Lid over the encoder room at the rear of a motor, in the stream of the cooling fan. z is measured back from the motor's flange face.
- Room: bore 94, seat 6 deep from its face at z 338. Outside the bore the face is 104 across, with four M4 bosses at 45° on a 114 circle.
- Encoder and its wires: end at z 336.4; nothing may touch them.
- Fan: its front plane is at z 347.5, and M4 screw heads 4 high have to stay in front of it.
- Damp air and coolant mist outside; IP65 inside.
- Comes off whenever the encoder is changed.
- 1,500 a year.

The height is tight. Seat, plate and screw head must end before z 347.5, so the plate is 4.5 thick: 338 + 4.5 + 4 = 346.5, which leaves 1 mm.

It is a gravity die casting in A356, because the outline with four ears and the hollow pilot come straight from the die. Only the seat, pilot and outer face are turned, and the holes drilled in a jig. The disc is 104 across like the room's rim, with ears 11 wide out to the screws, so most of the air passes freely.

A pilot of 93.96 goes 5.5 into the bore. Its groove, 1.5 deep and 2.7 wide, holds a 2 mm O-ring that seals on the bore, so the flat joint needs no gasket and the lid can be refitted. Inside the pilot the lid is hollowed to z 339, 2.6 clear of the encoder.

The part in CadQuery (millimetres):

```python
"""Encoder cover."""

import math
import cadquery as cq

HALF = 98  # radius out to which the seat is turned, well beyond the ears
LEAD_IN = 0.5
GROOVE_W = 2.7
GROOVE_DEEP = 1.5
THREADS = {3: (0.5, 2.5, 3.4), 4: (0.7, 3.3, 4.5), 5: (0.8, 4.2, 5.5), 8: (1.25, 6.8, 9), 12: (1.75, 10.2, 13)}  # pitch, tap drill, clearance
REGISTER_L = 5.5
REGISTER_PLAY = 0.04
CUP_BORE = 94
CUP_D = 104
CUP_Z = 338
COVER_CIRCLE = 114
COVER_T = 4.5
COVER_EAR_D = 11
EAR_FILLET = 4


def polar(radius, angle):
    return radius * math.cos(math.radians(angle)), radius * math.sin(math.radians(angle))


def ring_of(diameter, count=4, start=45):
    return [polar(diameter / 2, start + 360 * k / count) for k in range(count)]


def turned(*points):
    """A round body from (radius, z) points."""
    return cq.Workplane("XZ").polyline(points).close().revolve(360, (0, 0, 0), (0, 1, 0))


def groove(diameter, z):
    """Section points of an O-ring groove from z on, in a register of that diameter."""
    floor = round(diameter, 1) / 2 - GROOVE_DEEP
    return [(diameter / 2, z), (floor, z), (floor, z + GROOVE_W), (diameter / 2, z + GROOVE_W)]


COVER_GROOVE_Z = CUP_Z - (REGISTER_L + GROOVE_W) / 2


def cover_outline(z):
    """The round cover with its four ears, their roots filleted."""
    radius, ear = CUP_D / 2, COVER_EAR_D / 2
    root = math.degrees(math.asin((ear + EAR_FILLET) / (radius + EAR_FILLET)))
    flank = math.sqrt((radius + EAR_FILLET) ** 2 - (ear + EAR_FILLET) ** 2)  # where the ear's straight side begins

    def on_ear(x, y, angle):
        return polar(math.hypot(x, y), angle + math.degrees(math.atan2(y, x)))

    outline = cq.Workplane("XY", origin=(0, 0, z)).moveTo(*polar(radius, root - 45))
    for angle in (45, 135, 225, 315):
        outline = (
            outline.threePointArc(polar(radius, angle - 45), polar(radius, angle - root))
            .tangentArcPoint(on_ear(flank, -ear, angle), relative=False)
            .lineTo(*on_ear(COVER_CIRCLE / 2, -ear, angle))
            .threePointArc(polar(COVER_CIRCLE / 2 + ear, angle), on_ear(COVER_CIRCLE / 2, ear, angle))
            .lineTo(*on_ear(flank, ear, angle))
            .tangentArcPoint(polar(radius, angle + root), relative=False)
        )
    return outline.close()


def cover_casting():
    """The encoder's cover as it leaves the die, which parts at its seating face."""
    face, nose, pilot = CUP_Z - 1, CUP_Z - REGISTER_L - 1, CUP_BORE / 2
    plate = cover_outline(face).extrude(COVER_T + 1, taper=3)
    register = turned((pilot - 5, nose), (pilot + 1, nose), (pilot + 1.3, face), (pilot - 5.3, face))
    pocket = (
        turned((0, face), (pilot - 5.3, face), (pilot - 5.5, CUP_Z + 1), (0, CUP_Z + 1))
        .faces(">Z")
        .edges()
        .fillet(1.5)
    )
    return plate.union(register).cut(pocket)


pilot, nose = CUP_BORE - REGISTER_PLAY, CUP_Z - REGISTER_L
turning = turned(
    (HALF, CUP_Z),
    (HALF, nose - 5),
    (0, nose - 5),
    (0, nose),
    (pilot / 2 - LEAD_IN, nose),
    (pilot / 2, nose + LEAD_IN),
    *groove(pilot, COVER_GROOVE_Z),
    (pilot / 2, CUP_Z),
)
screw_holes = (
    cq.Workplane("XY", origin=(0, 0, CUP_Z))
    .pushPoints(ring_of(COVER_CIRCLE))
    .circle(THREADS[4][2] / 2)
    .extrude(COVER_T)
)

result = cover_casting().cut(turning).cut(screw_holes)
```
